Inside a hollow motor shaft, this part brings the joint's output angle back to a sensor and shields the wires from the spinning shaft.

Datum: the lip in the aluminium output flange where the part stops, z toward the sensor. It is held in the flange by a reamed 17.7 mm bore, 7 mm long. The shaft round it has a 19 mm bore and turns at up to 2020 rpm. A dry plain bush in the shaft, 18 mm in bore, runs on the part from z = 140.6 to 146.6. A sensor ring with an 18 mm bore sits from z = 147.6 to 152.6, is slid to its setting and locked by a set screw. Plugs measuring 12.9 mm across their corners must pass through. The joint may warm by 40 °C. We build 10,000 such joints a year.

A precision tube in 304 stainless gives the long form and the finished bore. An 18 mm tube would leave only 0.05 mm to grind off the journal, less than its own tolerance of about 0.1 mm, so we buy 20 x 2.5 mm: saw it, turn the ends to 152.6 mm and the outside to 18.2 mm, and grind two diameters. The bore is 15 mm, so the plugs pass with 2 mm to spare.

The sensor ring has to run true to the flange. The press seat and the long journal are therefore ground in one setting. The seat is 17.74 mm, 0.04 over its bore. Aluminium grows faster than this steel, but over 40 °C that costs only about 0.004 mm of grip, so no glue or key is needed.

The journal is ground to 17.95 mm. It runs free in the bush, lets the ring slide, and stays 0.5 mm clear of the shaft along the way. A chamfer at the far end leads it into the bush.

CAD program (CadQuery, mm):

```python
"""Large inner tube. Heights run from the housing's front face, so the flange's lip, the brief's datum, is at z = -18.5."""

import cadquery as cq

LEAD = 0.5  # lead-in chamfer
BOND = 0.05
TUBE_TIGHT = 0.04
WEB = 5
GEAR_AT = 1
STAR_T = 1.5
BACKING_T = 1.5
FACING_T = 0.5
SHIM_T = 0.3  # under the snap ring; picked from 0.1 to 0.5 at the brake's slip test
PRELOAD_H = 1.5
ENCODER_H = 5
ENCODER_AT = (0.5, 6.5)


class Size:
    """One size of joint module. Heights run from the housing's front face toward the cap; the port points along +X."""

    def __init__(self, spline_h, race_h, brim_h, stack, turns, bearing, tube, disc, clip, nose_seal, tube_seat):
        self.tube = tube
        self.nose_at = GEAR_AT - bearing[2] - PRELOAD_H
        self.nose_end = self.nose_at - nose_seal[2] + 0.5
        self.hub_end = self.nose_at - nose_seal[2] - tube_seat - 1
        self.spline_top = GEAR_AT + spline_h
        self.brim = self.spline_top + race_h
        self.shoulder = self.brim + brim_h
        self.web_top = self.shoulder + WEB
        self.stack_at = self.web_top + 1 + turns
        self.stack_top = self.stack_at + stack
        self.stator_top = self.stack_top + turns
        self.star_at = self.stator_top + 1
        self.disc_h = disc[3]
        self.clip_t, clip_edge = clip[1:]
        self.disc_at = self.star_at + STAR_T + FACING_T + BACKING_T
        self.clip_at = self.disc_at + self.disc_h + SHIM_T
        self.bearing_at = self.clip_at + self.clip_t + clip_edge
        self.hub_top = self.bearing_at + bearing[2] + 1


LARGE = Size(spline_h=14, race_h=24, brim_h=4, stack=36, turns=10, bearing=(25, 37, 7), tube=18,
             disc=(42, 0.8, 1.7, 1.2), clip=(26.6, 1.5, 2.1), nose_seal=(22, 28, 4), tube_seat=7)
INNER_TUBE_WALL = 1.5
TUBE_STEP = 0.3


def inner_tube_span(j):
    return j.hub_end + 1, j.hub_top + ENCODER_AT[1] + ENCODER_H


def inner_tube_profile(j):
    """Its press seat and the journal for the bush are ground in one setting, so it stands on the flange's axis."""
    (start, end), bore, r, seat = inner_tube_span(j), j.tube / 2 - INNER_TUBE_WALL, (j.tube - BOND) / 2, (j.tube - TUBE_STEP + TUBE_TIGHT) / 2
    return [(bore, start), (seat - 0.2, start), (seat, start + LEAD), (seat, j.nose_end), (r, j.nose_end), (r, end - 1), (r - LEAD, end), (bore, end)]


j = LARGE
points = inner_tube_profile(j)

result = cq.Workplane("XZ").polyline(points).close().revolve(360, (0, 0), (0, 1))
```
